Each of a teaching rover's six wheels needs a rim that a user can press onto its drive shaft and pull off by hand, 6,000 a year. The shaft stands 6.1 mm out of a side plate; over that length it is 5.4 mm thick, narrowing to 5.3 mm at its end, with two flats 3.8 mm apart that narrow to 3.6 mm, and it drives with up to 0.088 N m. At four wheels, M3 screw ends stand 3.2 mm out of the same plate, 22 mm from the axis, in nuts 5.5 mm across flats and 2.4 mm high; at the front two, the screws' heads, 5.6 mm wide and 2.4 mm high, take their place. All must clear the rim. A rubber tyre, 25 mm wide, grips two seats of 51 mm diameter and 2.5 mm width at its edges and needs its beads kept apart; knocks reach 20 N.

A hand fit on a tapered plastic shaft needs some give, so the rim is moulded in ABS. The socket follows the shaft with 0.1 mm of play, and four ribs, 0.8 mm wide, press on its flats and rounds with 0.08 mm of interference. The ribs start 1 mm inside the mouth, so the flats line up before the push begins.

The barrel stays 3.4 mm from the plate, which clears the nuts and heads by 1 mm and the screw ends by 0.2 mm. These ends point into the barrel's bore, 0.6 mm from its wall, so a slightly long screw doesn't rub either. The hub alone reaches 2.6 mm further in, which puts 5.3 mm of the shaft in the socket, 4.3 mm of it between the ribs, and still leaves 0.8 mm to the plate.

Between the 51 mm seats a raised band of up to 53.2 mm keeps the tyre's beads at the edges. Five spokes join barrel and hub near the outer face. They are hollow behind a 1.8 mm skin, so that they don't sink in the mould, and a 1.2 mm rib stiffens each. The centre bowl with its cap and four studs is decoration.

The part in FreeCAD (millimetres):

```python
"""Rim.

z runs outward from the barrel's inboard edge, 3.4 mm from the side plate.
The shaft's own heights count from the seam of the gearbox behind that plate, 15.8 mm further in.
"""

import math
import FreeCAD as App
import Part
from FreeCAD import Vector

SHEET = 3  # cast acrylic
DRAFT, FIT_DRAFT = 1, 0.6  # walls; shafts and bores
END_PLAY = 0.1
BOX_T = 18.8
BOX_WALL = 1.3
BOX_FLOOR = BOX_T / 2 - BOX_WALL
GEAR_GAP = 0.15  # end play between gears
IDLER_Z = (-1.3, 1.3, 5.5)  # underside, top of the wheel, top of its pinion
OUTPUT_Z = (IDLER_Z[2] + GEAR_GAP, BOX_FLOOR - GEAR_GAP)
SHAFT_D, SHAFT_FLATS, SHAFT_L, SHAFT_END = 5.5, 3.8, 37, 8  # TT output shaft, at the roots of its draft
LEAD_IN = 0.3
WHEEL_W = 25
WHEEL_GAP = 3.4  # plate to rim
RIM_Z = BOX_T / 2 + SHEET + WHEEL_GAP  # from the gearbox's seam
RIM_D, BEAD_W = 51, 2.5
BAND_D = 53.2  # keeps the tyre's beads apart
BARREL_BORE = 48.6
LIP_STEPS = ((24.3, 25), (24.1, 24.2), (23, 24.2), (22.8, 21.5), (21, 21.5))  # radius, z
SPOKES, SPOKE_BACK, SPOKE_FACE, SPOKE_SKIN = 5, 20, 23.8, 1.8
SPOKE_TIP, SPOKE_TIP_W, SPOKE_ROOT, SPOKE_ROOT_R, SPOKE_EDGE = 22, 5.8, 10.8, 1.2, 0.5
DIMPLE_AT, DIMPLE_D, DIMPLE_DEPTH = 15, 2, 0.5
BOWL_D, BOWL_FLOOR_D, BOWL_FLOOR, BOWL_R = 18, 15.8, 19, 0.8
CAP_D, CAP_H, CAP_DIMPLE = 9.2, 2, (1.4, 0.3)
STUDS, STUD_AT, STUD_D = 4, 6.3, 1.6
HUB_D, HUB_OUT, HUB_CORE = 8.6, 2.6, 3.4
HUB_PLAY, CRUSH = 0.1, 0.08  # play in the hub's socket, and interference across its ribs: a hand presses the wheel on and pulls it off
CRUSH_W, CRUSH_LEAD = 0.8, 1  # the ribs' width, and their set-back from the mouth
RIB_T, RIB_FOOT, BOWL_WALL = 1.2, 10, 1.2

ORIGIN, Z_DIR = Vector(0, 0, 0), Vector(0, 0, 1)


def polar(radius, angle):
    return radius * math.cos(math.radians(angle)), radius * math.sin(math.radians(angle))


def taper(height, angle=DRAFT):
    """What a drafted wall loses over that height."""
    return height * math.tan(math.radians(angle))


def rings_at(part, z):
    return [edge for edge in part.Edges if abs(edge.CenterOfMass.z - z) < 0.01 and edge.isClosed()]


def drafted_pin(diameter, height, angle=DRAFT):
    """Stands on z = 0, where it has that diameter, and narrows upward."""
    return Part.makeCone(diameter / 2, diameter / 2 - taper(height, angle), height)


def shaft_half(root, less=0):
    """The output shaft from z = root at the gear up to its end, with the two flats; less makes it thinner."""
    shoulder, at_root = SHAFT_L / 2 - SHAFT_END, (SHAFT_FLATS - less) / 2
    shaft = drafted_pin(SHAFT_D - less, SHAFT_L / 2 - root, FIT_DRAFT)
    shaft = shaft.rotated(ORIGIN, Z_DIR, 90)  # the cone's seam goes to a flat
    shaft.translate(Vector(0, 0, root))
    profile = [(at_root, shoulder), (SHAFT_D, shoulder), (SHAFT_D, SHAFT_L / 2),
               (at_root - taper(SHAFT_END, FIT_DRAFT), SHAFT_L / 2), (at_root, shoulder)]
    wire = Part.makePolygon([Vector(-SHAFT_D, y, z) for y, z in profile])
    flat = Part.Face(wire).extrude(Vector(2 * SHAFT_D, 0, 0))
    return shaft.cut(flat).cut(flat.mirror(ORIGIN, Vector(0, 1, 0)))


def spoke_star(inset=0):
    """The corners of the closed star at the spokes' back, with its sides moved in by inset."""
    root_x, root_y = polar(SPOKE_ROOT, 180 / SPOKES)
    slope = math.atan2(root_y - SPOKE_TIP_W / 2, SPOKE_TIP - root_x)
    reach = SPOKE_TIP * math.sin(slope) + SPOKE_TIP_W / 2 * math.cos(slope) - inset  # from the axis to a spoke's side
    tip = SPOKE_TIP - inset
    half_w = (reach - tip * math.sin(slope)) / math.cos(slope)
    root = reach / math.sin(slope + math.pi / SPOKES)
    points = []
    for k in range(SPOKES):
        angle = 360 * k / SPOKES
        turn = App.Rotation(Z_DIR, angle)
        points += [turn.multVec(Vector(tip, side * half_w, SPOKE_BACK)) for side in (-1, 1)]
        points.append(Vector(*polar(root, angle + 180 / SPOKES), SPOKE_BACK))
    return points + points[:1]


def spoke_notches():
    """The drafted gaps between the spokes, rounded at the root."""
    near, root, far = spoke_star()[1:4]
    height = SPOKE_FACE - SPOKE_BACK
    outward = Vector(*polar(1, 180 / SPOKES), 0)
    lean = Vector(0, 0, height) - outward * (taper(height, 3 * DRAFT) / math.sin((near - root).getAngle(outward)))
    wire = Part.makePolygon([root, root + (near - root) * 1.5, root + (far - root) * 1.5, root])
    notch = Part.Face(wire).extrude(lean * 3)
    notch.translate(lean * -1)
    notch = notch.makeFillet(SPOKE_ROOT_R, [e for e in notch.Edges if math.hypot(e.CenterOfMass.x, e.CenterOfMass.y) < SPOKE_ROOT + 1])
    return [notch.rotated(ORIGIN, Z_DIR, 360 * k / SPOKES) for k in range(SPOKES)]


def hub_socket():
    """The TT output shaft's end, less a crush rib on each flat and each round."""
    socket = shaft_half(OUTPUT_Z[1], less=-HUB_PLAY)
    rib = Part.makeBox(2 * SHAFT_D, CRUSH_W, SHAFT_END, Vector(-SHAFT_D, -CRUSH_W / 2, RIM_Z - HUB_OUT + CRUSH_LEAD))
    socket = socket.cut(rib).cut(rib.rotated(ORIGIN, Z_DIR, 90))
    return socket.fuse(shaft_half(OUTPUT_Z[1], less=CRUSH)).removeSplitter()


def revolved(points):
    """A turned solid from its closed profile of (radius, z)."""
    wire = Part.makePolygon([Vector(r, 0, z) for r, z in points + points[:1]])
    return Part.Face(wire).revolve(ORIGIN, Z_DIR, 360)


seat, band, bore = RIM_D / 2, BAND_D / 2, BARREL_BORE / 2
skin_back, bowl_back, socket_floor = SPOKE_FACE - SPOKE_SKIN, BOWL_FLOOR - SPOKE_SKIN, SHAFT_L / 2 - RIM_Z

# spokes, hollow behind
notches = spoke_notches()
joint = (SPOKE_ROOT + SPOKE_TIP) / 2  # where the spokes' outer ends meet the middle of the star
corners = [Vector(*polar(joint / math.cos(math.pi / SPOKES), 360 * (k + 0.5) / SPOKES), SPOKE_BACK) for k in range(SPOKES)]
middle = Part.Face(Part.makePolygon(corners + corners[:1])).extrude(Vector(0, 0, SPOKE_FACE - SPOKE_BACK))
for notch in notches:
    middle = middle.cut(notch)
middle = middle.makeFillet(SPOKE_EDGE, [e for e in middle.Edges
                                        if e.CenterOfMass.z > SPOKE_FACE - 0.01
                                        and math.hypot(e.CenterOfMass.x, e.CenterOfMass.y) < joint - 1])
profile = [(joint, SPOKE_BACK), (SPOKE_TIP, SPOKE_BACK), (SPOKE_TIP - taper(SPOKE_FACE - SPOKE_BACK, 3 * DRAFT), SPOKE_FACE),
           (joint, SPOKE_FACE), (joint, SPOKE_BACK)]
end = Part.Face(Part.makePolygon([Vector(x, -SPOKE_TIP_W, z) for x, z in profile])).extrude(Vector(0, 2 * SPOKE_TIP_W, 0))
end = end.cut(notches[0]).cut(notches[-1])
end = end.makeFillet(SPOKE_EDGE, [e for e in end.Edges if e.CenterOfMass.z > SPOKE_FACE - 0.01 and e.CenterOfMass.x > joint + 1])
rim = middle.multiFuse([end.rotated(ORIGIN, Z_DIR, 360 * k / SPOKES) for k in range(SPOKES)]).removeSplitter()
hollow = Part.Face(Part.makePolygon(spoke_star(SPOKE_SKIN))).extrude(Vector(0, 0, skin_back - SPOKE_BACK))
hollow = hollow.common(Part.makeCylinder(SPOKE_TIP - 2 * SPOKE_SKIN, skin_back - SPOKE_BACK, Vector(0, 0, SPOKE_BACK)))
rim = rim.cut(hollow)
for k in range(SPOKES):
    at = Vector(*polar(DIMPLE_AT, 360 * k / SPOKES), SPOKE_FACE - DIMPLE_DEPTH)
    rim = rim.cut(Part.makeCone(DIMPLE_D / 2 - DIMPLE_DEPTH, DIMPLE_D / 2, DIMPLE_DEPTH, at))

# barrel with its stepped lip, and the hub
barrel = revolved([(bore, LEAD_IN), (bore + LEAD_IN, 0), (seat, 0), (seat, BEAD_W), (band - taper(SPOKE_BACK), BEAD_W), (band, SPOKE_BACK),
                   (band - taper(BEAD_W), WHEEL_W - BEAD_W), (seat, WHEEL_W - BEAD_W), (seat, WHEEL_W), *LIP_STEPS,
                   (LIP_STEPS[-1][0] - END_PLAY, SPOKE_BACK), (bore - taper(SPOKE_BACK), SPOKE_BACK)])
hub = revolved([(0, -HUB_OUT), (HUB_D / 2, -HUB_OUT), (HUB_D / 2 + taper(bowl_back), bowl_back),
                (BOWL_FLOOR_D / 2 + BOWL_WALL, bowl_back), (BOWL_D / 2 + BOWL_WALL, skin_back), (0, skin_back)])
rim = rim.multiFuse([barrel, hub]).removeSplitter()

# a rib behind each spoke
sections = []
for z, end, thick in ((RIB_FOOT, HUB_D / 2 + RIB_T, RIB_T - 2 * taper(skin_back - RIB_FOOT)), (skin_back, SPOKE_TIP, RIB_T)):
    sections.append(Part.makePolygon([Vector(0, -thick / 2, z), Vector(end, -thick / 2, z), Vector(end, thick / 2, z),
                                      Vector(0, thick / 2, z), Vector(0, -thick / 2, z)]))
rib = Part.makeLoft(sections, True, True)
rim = rim.multiFuse([rib.rotated(ORIGIN, Z_DIR, 360 * k / SPOKES) for k in range(SPOKES)]).removeSplitter()

# centre bowl with its cap and four dummy studs
rim = rim.cut(Part.makeCone(BOWL_FLOOR_D / 2, BOWL_D / 2, SPOKE_FACE - BOWL_FLOOR, Vector(0, 0, BOWL_FLOOR)))
rim = rim.makeFillet(BOWL_R, rings_at(rim, BOWL_FLOOR))
bosses = [Part.makeCone(CAP_D / 2, CAP_D / 2 - 3 * taper(CAP_H), CAP_H, Vector(0, 0, BOWL_FLOOR))]
for k in range(STUDS):
    at = Vector(*polar(STUD_AT, 45 + 360 * k / STUDS), BOWL_FLOOR)
    bosses.append(Part.makeCone(STUD_D / 2, STUD_D / 2 - 3 * taper(CAP_H), CAP_H, at))
rim = rim.multiFuse(bosses).removeSplitter()
rim = rim.makeFillet(SPOKE_EDGE, rings_at(rim, BOWL_FLOOR + CAP_H))
rim = rim.cut(Part.makeCone(CAP_DIMPLE[0] / 2 - CAP_DIMPLE[1], CAP_DIMPLE[0] / 2, CAP_DIMPLE[1],
                            Vector(0, 0, BOWL_FLOOR + CAP_H - CAP_DIMPLE[1])))

# socket for the TT output shaft, cored on up to the cap
rim = rim.cut(hub_socket().translated(Vector(0, 0, -RIM_Z)))
mouth = [e for e in rim.Edges if e.CenterOfMass.z < -HUB_OUT + 0.01 and not e.isClosed()]
rim = rim.makeChamfer(LEAD_IN, mouth)
rim = rim.cut(drafted_pin(HUB_CORE, BOWL_FLOOR - socket_floor).translated(Vector(0, 0, socket_floor)))

result = rim
Part.show(result)
```
